The column turns on a welding robot's base and carries the shoulder. Measure from the upright axis and the underside; left and right are seen from the front. A reducer (spigot 200 mm, sixteen M10 on 230) bolts on underneath. Its twin faces left at 52 mm, on a level shoulder axis 160 forward and 213 up.

Each reducer has a 160 mm gear wheel and a motor (pilot 95, four M8 on 125). One motor seat is 150 up, its axis 50 right and 87 behind. The other is 65 right, its axis 91 behind and 42 below the shoulder. Each 48 mm pinion runs in a 62 mm bearing.

Both joints peak at 2,900 Nm. Two stop buffers, 100 left, 52 forward, 87 up and 160 left, 104 forward, 37 up, take 62 and 90 kN from the link arm, which swings past on the left. A 54 mm cable tube is pressed in on the upright axis. Round it a 65 mm tube, fixed to the base, reaches 80 up, and an oil seal in the column runs on it. A 25 mm stop pin for the turning joint is pressed in from below, 39 left and 147 behind. Oil inside; 900 a year.

Two gear rooms, two crossed axes and a cable way in one oil-tight body call for a cored casting. I choose ductile iron, sand-cast and milled, for its stiffness and for threads that take highly loaded M10 screws.

A 21 mm plate carries the lower reducer, and a drum 272 mm across and 80 mm wide carries the upper one. That leaves 21 mm of iron outside the screw circle. The gear rooms are 172 mm across, 6 mm clear of the wheels all round, and the pinion rooms 56 mm, 4 mm clear.

The pinion bearings sit in bores of 62.01 mm, so their outer rings can float while the motor locates the pinion. Each of these bores must be cut true to its finished reducer seat, because that distance sets the gear play.

The buffers stand on solid buttresses that run down into the plate, so a blow of 62 or 90 kN goes into the plate and not into the thin neck. A collar on top holds the cable tube.

The model, in CadQuery:

```python
"""Column. z = 0 is the underside of the robot's base, so the column's own underside lies at z = 307; the front is -Y and right is +X."""

import math
import cadquery as cq

SHOULDER_OUT, SHOULDER_UP = 160, 520
PITCH = {3: 0.5, 4: 0.7, 5: 0.8, 6: 1, 8: 1.25, 10: 1.5, 12: 1.5, 16: 2, 20: 1.5, 36: 1.5}
PRESS = 0.02
LEAD_IN = 0.5
GAUGE_REACH = 18
SPIGOT, SPIGOT_DEEP = 200, 35
CASE_BOLTS, CASE_BOLT_COUNT, CASE_BOLT = 230, 16, 10
MOTOR_SIDE, MOTOR_PILOT, MOTOR_BOLTS, MOTOR_SCREW = 110, 95, 125, 8
MODULE = 2
PINION_TEETH = 22
WHEEL_TEETH = 78
MOTOR_OFFSET = MODULE * (PINION_TEETH + WHEEL_TEETH) / 2
WHEEL_AT = 42
PINION_BEARING, PINION_OVERHANG = (35, 62, 14), 28  # a 6007 beside the teeth takes the mesh force off the motor
BASE_TOP = 304
PLATE_R, PLATE_UNDER, PLATE_TOP, NECK_R, NECK_TOP = 178, 307, 328, 110, 392
LUG_X, LUG_Y, LUG_W = 174, 65, 40
DRUM_R, DRUM_LEFT, DRUM_RIGHT = 136, -52, 28
A1_SEAT, A1_ANGLE, A2_SEAT, A2_ANGLE = 457, 60, 65, -25
GEAR_ROOM, GEAR_ROOM_DEEP, PINION_ROOM, PILOT_DEEP = 172, 67, 56, 3
PINION_ROOM_PAST, PINION_SEAT_PAST = 9, 4  # the core runs on past the pinion and the bore past its bearing, each until it opens into the room beyond
COLLAR_D = 84
COLLAR_BORE = 70
COLLAR_TOP = 404
CABLE_SEAL_T = 15
GUIDE_SEAT = 54
TRACK_R = 152
STOP_PIN = (25, 50)
STOP_PIN_OUT = 16
STOP_ANGLE = 105
A2_BUFFER_D, A2_BUFFER_LONG = 50, 63
FLANK_BUFFER_D = 63
BUFFER_THREAD, BUFFER_STUD = 10, 14
HORN_R, HORN_WIDE, HORN_TIP, HORN_LEVEL, HORN_STOP = 146, 33, -68, -100, -21  # cast on the link arm; one degree past the range its flank squeezes a buffer
FLANK_SEAT_AT = (-160, -103.5, 344)
FLANK_SEAT_TILT = 34


def pos(x, y, z=0):
    return cq.Location((x, y, z))


def up(z):
    return pos(0, 0, z)


def spin(angle):
    """A turn about z."""
    return cq.Location((0, 0, 0), (0, 0, 1), angle)


def tilt(angle):
    """A turn about x."""
    return cq.Location((0, 0, 0), (1, 0, 0), angle)


def facing(at, out):
    """The frame of a face: z points out of it."""
    across = (0, 1, 0) if out[0] else (1, 0, 0)
    return cq.Location(cq.Plane(cq.Vector(*at), cq.Vector(*across), cq.Vector(*out)))


def polar(r, angle):
    return r * math.cos(math.radians(angle)), r * math.sin(math.radians(angle))


def circle(d, count, start=0):
    return [polar(d / 2, start + 360 * k / count) for k in range(count)]


def corners(w, h, r=None, x=0, y=0):
    return [(x + i * w / 2, y + j * h / 2, *([r] if r else [])) for i, j in ((1, 1), (-1, 1), (-1, -1), (1, -1))]


LEFT = (-1, 0, 0)
RIGHT = (1, 0, 0)
HERE, SIDE, FRONT, FLIP = cq.Location(), cq.Location(cq.Plane.named("YZ")), cq.Location(cq.Plane.named("XZ")), tilt(180)
SHOULDER = pos(0, -SHOULDER_OUT, SHOULDER_UP) * SIDE
A1_CASE, A2_CASE = up(PLATE_UNDER) * FLIP, SHOULDER * up(DRUM_LEFT) * FLIP
A1_MOTOR = pos(*polar(MOTOR_OFFSET, A1_ANGLE), A1_SEAT)
A2_MOTOR = SHOULDER * pos(*polar(MOTOR_OFFSET, A2_ANGLE), A2_SEAT)
A1_PINION_L, A2_PINION_L = A1_SEAT - PLATE_UNDER - WHEEL_AT + 1, A2_SEAT - DRUM_LEFT - WHEEL_AT + 1
EYE = SHOULDER * spin(122) * facing((DRUM_R + 3, 0, 0), RIGHT)
A2_BUFFER_SEAT = SHOULDER * spin(HORN_STOP) * facing((HORN_R, -HORN_WIDE / 2 - A2_BUFFER_LONG, HORN_LEVEL), (0, 1, 0))  # square to the way that the horn comes
FLANK_SEAT = pos(*FLANK_SEAT_AT) * tilt(90 - FLANK_SEAT_TILT)
A1_GAUGE = spin(90) * pos(190, 0, BASE_TOP + GAUGE_REACH)
A1_GAUGE_DEPTH = BASE_TOP + GAUGE_REACH - PLATE_UNDER
A2_GAUGE = SHOULDER * spin(45) * pos(HORN_R + 4, 0, HORN_TIP + GAUGE_REACH)
STEM = 29.5
LIMB = 26
NECK_CLAMP_UP = 458
NECK_CLAMP, PLATE_CLAMP = pos(-50, 80, NECK_CLAMP_UP) * spin(30), spin(150) * pos(148, 0, 344)
COLUMN_EARTH = pos(*polar(135, 125), 344)
A2_OIL, A2_OIL_SPOTS = SHOULDER * up(DRUM_RIGHT + 3), [(-15, 103), (-2, -86)]
A1_OIL, A1_OIL_SPOTS = up(NECK_TOP + 3), [(-74, 22)]
MIDDLE = [(0, 0)]
TOOLING_SPOTS = [polar(170, a) for a in (70, 120, 180)]
STOP_COVER_SPOTS = [(-8, -137), (-101, -92)]


def mirrored(spots):
    """The same spots, seen from the other side."""
    return [(x, -y) for x, y in spots]


# frame, spots, diameter, depth, kind
COLUMN_HOLES = {
    "A1 case": (A1_CASE, circle(CASE_BOLTS, CASE_BOLT_COUNT), CASE_BOLT, 21, "tap"),
    "A2 case": (A2_CASE, circle(CASE_BOLTS, CASE_BOLT_COUNT), CASE_BOLT, 21, "tap"),
    "A1 motor": (A1_MOTOR, circle(MOTOR_BOLTS, 4, 45), MOTOR_SCREW, 15, "tap"),
    "A2 motor": (A2_MOTOR, circle(MOTOR_BOLTS, 4, 45), MOTOR_SCREW, 15, "tap"),
    "oil": (A2_OIL, A2_OIL_SPOTS, 12, 16, "tap through"),
    "A1 oil": (A1_OIL, A1_OIL_SPOTS, 12, 21, "tap through"),
    "neck clamp": (NECK_CLAMP, circle(STEM + 19, 2), 5, 12, "tap"),
    "plate clamp": (PLATE_CLAMP, circle(LIMB + 19, 2), 5, 12, "tap"),
    "right lugs": (facing((LUG_X, 0, PLATE_TOP - 10), RIGHT), circle(2 * LUG_Y, 2), 8, 14, "tap"),
    "left lugs": (facing((-LUG_X, 0, PLATE_TOP - 10), LEFT), circle(2 * LUG_Y, 2), 8, 14, "tap"),
    "eye": (EYE, MIDDLE, 16, 28, "tap"),
    "A1 gauge": (A1_GAUGE, MIDDLE, 6, A1_GAUGE_DEPTH, "tap through"),
    "A2 gauge": (A2_GAUGE, MIDDLE, 6, 14, "tap through"),
    "buffer 1": (A2_BUFFER_SEAT, MIDDLE, BUFFER_THREAD, BUFFER_STUD + 1, "tap"),
    "buffer 2": (FLANK_SEAT, MIDDLE, BUFFER_THREAD, BUFFER_STUD + 1, "tap"),
    "stop pin": (A1_CASE, [polar(TRACK_R, -STOP_ANGLE)], STOP_PIN[0], STOP_PIN[1] - STOP_PIN_OUT, "ream"),
    "stop cover": (A1_CASE, mirrored(STOP_COVER_SPOTS), 5, PLATE_TOP - PLATE_UNDER, "tap through"),
    "earth": (COLUMN_EARTH, MIDDLE, 5, 8, "tap"),
    "tooling": (A1_CASE, mirrored(TOOLING_SPOTS), 7, 28, "clear")}


def closed(arcs):
    """A face bounded by these arcs (start, middle, end) or points, joined by straight lines."""
    arcs = [[cq.Vector(p) for p in arc] for arc in arcs]
    edges = []
    for this, following in zip(arcs, arcs[1:] + arcs[:1]):
        if len(this) == 3:
            edges.append(cq.Edge.makeThreePointArc(*this))
        if (this[-1] - following[0]).Length > 1e-6:
            edges.append(cq.Edge.makeLine(this[-1], following[0]))
    return cq.Face.makeFromWires(cq.Wire.assembleEdges(edges))


def outline(points):
    """A polygon; a third number rounds that corner."""
    arcs = []
    for before, (x, y, *r), after in zip(points[-1:] + points[:-1], points, points[1:] + points[:1]):
        p = cq.Vector(x, y)
        if not r:
            arcs.append([p])
            continue
        a, b = (cq.Vector(*before[:2]) - p).normalized(), (cq.Vector(*after[:2]) - p).normalized()
        half = a.getAngle(b) / 2
        arcs.append([p + a * (r[0] / math.tan(half)), p + (a + b).normalized() * (r[0] / math.sin(half) - r[0]), p + b * (r[0] / math.tan(half))])
    return closed(arcs)


def band(circles, grow=0):
    """The outline of a band led anticlockwise round circles (x, y, r); a negative r is a hollow."""
    ways = [math.degrees(math.atan2(b[1] - a[1], b[0] - a[0]) - math.acos((a[2] - b[2]) / math.dist(a[:2], b[:2]))) for a, b in zip(circles, circles[1:] + circles[:1])]
    arcs = []
    for (x, y, r), start, end in zip(circles, ways[-1:] + ways[:-1], ways):
        sweep = (end - start) % 360 - 360 * (r < 0)
        arcs.append([cq.Vector(x, y) + cq.Vector(*polar(r + grow, start + sweep * t)) for t in (0, 0.5, 1)])
    return closed(arcs)


def prism(sketch, z0, z1, on=HERE):
    sketch = outline(sketch) if isinstance(sketch, list) else sketch
    return cq.Workplane(obj=cq.Solid.extrudeLinear(sketch, cq.Vector(0, 0, z1 - z0)).moved(on * up(z0)))


def disc(d, z0, z1, on=HERE):
    return cq.Workplane(cq.Plane(on * up(z0))).circle(d / 2).extrude(z1 - z0)


def turned(profile, on=HERE, angle=360):
    """Revolves a profile of (radius, z) about the frame's z."""
    face = outline(profile).moved(FRONT)
    return cq.Workplane(obj=cq.Solid.revolve(face, angle, cq.Vector(0, 0, 0), cq.Vector(0, 0, 1)).moved(on))


def lofted(*sections):
    return cq.Workplane(obj=cq.Solid.makeLoft([s.outerWire() for s in sections]))


def seat(d, depth, on):
    """A bored seat with its lead-in."""
    return turned([(0, -depth), (d / 2, -depth), (d / 2, -LEAD_IN), (d / 2 + LEAD_IN, 0), (d / 2 + LEAD_IN, 0.1), (0, 0.1)], on)


def drill(body, *patterns):
    for on, spots, d, depth, kind in patterns:
        steps = [(d, depth)]
        if kind == "tap":
            steps.append((d - PITCH[d], depth + 2 * PITCH[d]))
        elif kind == "ream":
            steps.append((d - 0.2, depth + 0.8))
        for bore, end in steps:
            body = body.cut(cq.Workplane(cq.Plane(on)).pushPoints(spots).circle(bore / 2).extrude(-end))
    return body


GUIDE_SHOULDER = COLLAR_TOP - CABLE_SEAL_T
STOP_COVER = [(2, -147, 4), (2, -127, 4), (-30, -126, 40), (-80, -106, 40), (-94, -84, 6), (-108, -84, 4), (-124, -128, 6), (-92, -156, 100), (-44, -174, 6), (-22, -149, 10)]


def column_casting():
    pad, low = MOTOR_SIDE + 4, PLATE_TOP + 6 - SHOULDER_UP
    drum = [(0, 0, DRUM_R), (66, low + 6, 6), (112, low + 6, 6)]
    # blend of drum and neck
    blend = prism(closed([[(DRUM_RIGHT - 0.5, -127), (DRUM_RIGHT + 4.5, -111), (45, -99.5)], [(DRUM_RIGHT - 5, -95)], [(DRUM_RIGHT - 5, -127)]]), PLATE_TOP, NECK_TOP + 16)
    blend = blend.intersect(prism(band(drum, -1), 0, A2_SEAT, SHOULDER))

    part = prism(band(drum), DRUM_LEFT, DRUM_RIGHT, SHOULDER).faces(">X").edges().fillet(4)
    part = part.union(turned([(0, PLATE_UNDER), (PLATE_R, PLATE_UNDER), (PLATE_R - 0.4, PLATE_TOP, 2), (NECK_R + 2, PLATE_TOP + 14, 14), (NECK_R, NECK_TOP, 12), (0, NECK_TOP)], spin(100)))
    part = part.union(turned([(80, NECK_TOP - 16), (NECK_R, NECK_TOP - 16), (NECK_R, NECK_TOP + 23, 6), (80, NECK_TOP + 23)], spin(-84), 66))  # shoulder under the A2 motor
    part = part.union(blend)
    part = part.cut(turned([(0, -4), (11, -4, 2), (13, 2), (0, 2)], SHOULDER * spin(98) * facing((DRUM_R, 0, -12), RIGHT)))  # dimple on the drum
    for x, y in corners(2 * LUG_X - 30, 2 * LUG_Y):
        part = part.union(prism(corners(30, LUG_W, 3, x, y), PLATE_UNDER, PLATE_TOP))
    for angle in (-72, -104):
        part = part.union(prism([(PLATE_R - 12, -26), (PLATE_R + 11, -10, 3), (PLATE_R + 11, 10, 3), (PLATE_R - 12, 26)], PLATE_UNDER, PLATE_TOP, spin(angle)))
    part = part.cut(prism([(-52, -200), (-16, -142, 8), (-86, -114, 40), (-118, -87, 20), (-200, -87), (-200, -200)], PLATE_UNDER, PLATE_TOP + 14))  # room for the link arm
    part = part.union(turned([(0, PLATE_TOP + 4 - A1_SEAT), (36, PLATE_TOP + 4 - A1_SEAT), (38, -108, 10), (53, -82, 10), (53, -20), (0, -20)], A1_MOTOR))
    part = part.union(prism(corners(pad, pad, 8), -24, 0, A1_MOTOR))
    part = part.union(lofted(*[outline(corners(pad + flare, pad + flare, 8 + 3 * flare, -flare / 4, flare / 4)).moved(A2_MOTOR * up(z))
                               for z, flare in ((0, 0), (-14, 1), (-28, 5), (DRUM_RIGHT - A2_SEAT - 6, 17))]))
    cover_room = cq.Face.makeFromWires(outline(STOP_COVER).outerWire().offset2D(1.5)[0])
    part = part.cut(prism(cover_room, PLATE_TOP, PLATE_TOP + 14))
    for buffer_d, buffer_seat, foot in ((A2_BUFFER_D, A2_BUFFER_SEAT, outline(corners(72, 72, 30)).moved(pos(-92, -42, PLATE_TOP - 2))),
                                        (FLANK_BUFFER_D, FLANK_SEAT, outline(corners(64, 64, 30)).moved(pos(-133, -48, PLATE_UNDER + 3)))):  # buttresses of the A2 buffers
        face = cq.Plane(buffer_seat)
        on = cq.Location(cq.Plane(face.origin, cq.Vector(*RIGHT), face.zDir))
        part = part.union(lofted(foot, outline(corners(buffer_d + 2, buffer_d + 2, buffer_d / 2 - 2)).moved(on)))
        part = part.cut(disc(buffer_d + 8, 0, 20, on))
    part = part.union(prism(corners(30, 20, 3, -5), -A1_GAUGE_DEPTH, 0, A1_GAUGE))
    part = part.union(prism([(-19, -14), (10, -14, 2), (10, 0, 2), (-10, 0), (-14, 10), (-19, 10)], -10, 10, A2_GAUGE * FRONT))
    part = part.union(disc(44, PLATE_TOP - 2, PLATE_UNDER + 44, pos(*polar(TRACK_R, STOP_ANGLE))))
    part = part.union(disc(COLLAR_D, NECK_TOP - 1, COLLAR_TOP))
    part = part.union(disc(16, -12, 0, COLUMN_EARTH))
    part = part.union(turned([(0, 0), (15, 0), (24, -9), (0, -9)], EYE))
    part = part.union(prism(corners(STEM + 32, 22, 5), PLATE_TOP - NECK_CLAMP_UP, 0, NECK_CLAMP))
    part = part.union(prism(corners(LIMB + 32, 22, 5), -18, 0, PLATE_CLAMP))
    for on, spots in ((A2_OIL, A2_OIL_SPOTS), (A1_OIL, A1_OIL_SPOTS)):
        for spot in spots:
            part = part.union(turned([(0, 0), (14, 0), (17, -4), (0, -4)], on * pos(*spot)))
    for case, motor, pinion in ((A1_CASE, A1_MOTOR, A1_PINION_L), (A2_CASE, A2_MOTOR, A2_PINION_L)):  # gear rooms
        part = part.cut(turned([(0, 0), (SPIGOT / 2 - 3, 0), (SPIGOT / 2 - 3, 2 - SPIGOT_DEEP), (GEAR_ROOM / 2, 2 - SPIGOT_DEEP), (GEAR_ROOM / 2, -GEAR_ROOM_DEEP, 4), (0, -GEAR_ROOM_DEEP)], case))
        part = part.cut(turned([(0, 0), (42, 0), (42, -22, 4), (PINION_ROOM / 2, -34, 4), (PINION_ROOM / 2, -pinion - PINION_ROOM_PAST, 3), (0, -pinion - PINION_ROOM_PAST)], motor))
    for x, y in A2_OIL_SPOTS:
        part = part.cut(prism(band([(x, y, 11), (x / 2, y / 2, 11)]), 0, DRUM_LEFT + GEAR_ROOM_DEEP, SHOULDER))
    part = part.cut(disc(COLLAR_BORE - 5, PLATE_UNDER, GUIDE_SHOULDER - 2.5))
    part = part.cut(disc(GUIDE_SEAT - 5, PLATE_UNDER, COLLAR_TOP + 1))
    return part


part = column_casting()
for case, motor, pinion in ((A1_CASE, A1_MOTOR, A1_PINION_L), (A2_CASE, A2_MOTOR, A2_PINION_L)):
    part = part.cut(seat(SPIGOT, SPIGOT_DEEP + 1, case))
    part = part.cut(seat(MOTOR_PILOT, PILOT_DEEP + 1, motor))
    part = part.cut(disc(PINION_BEARING[1] + PRESS / 2, PINION_OVERHANG - pinion - PINION_SEAT_PAST, 0, motor))  # the outer ring floats
part = part.cut(disc(COLLAR_BORE, PLATE_UNDER, GUIDE_SHOULDER))
part = part.cut(disc(GUIDE_SEAT, PLATE_UNDER, COLLAR_TOP + 1))
part = part.cut(seat(80, 8, A1_CASE * up(-GEAR_ROOM_DEEP)))  # lip seal 65 x 80 x 8
part = drill(part, *COLUMN_HOLES.values())

result = part
```
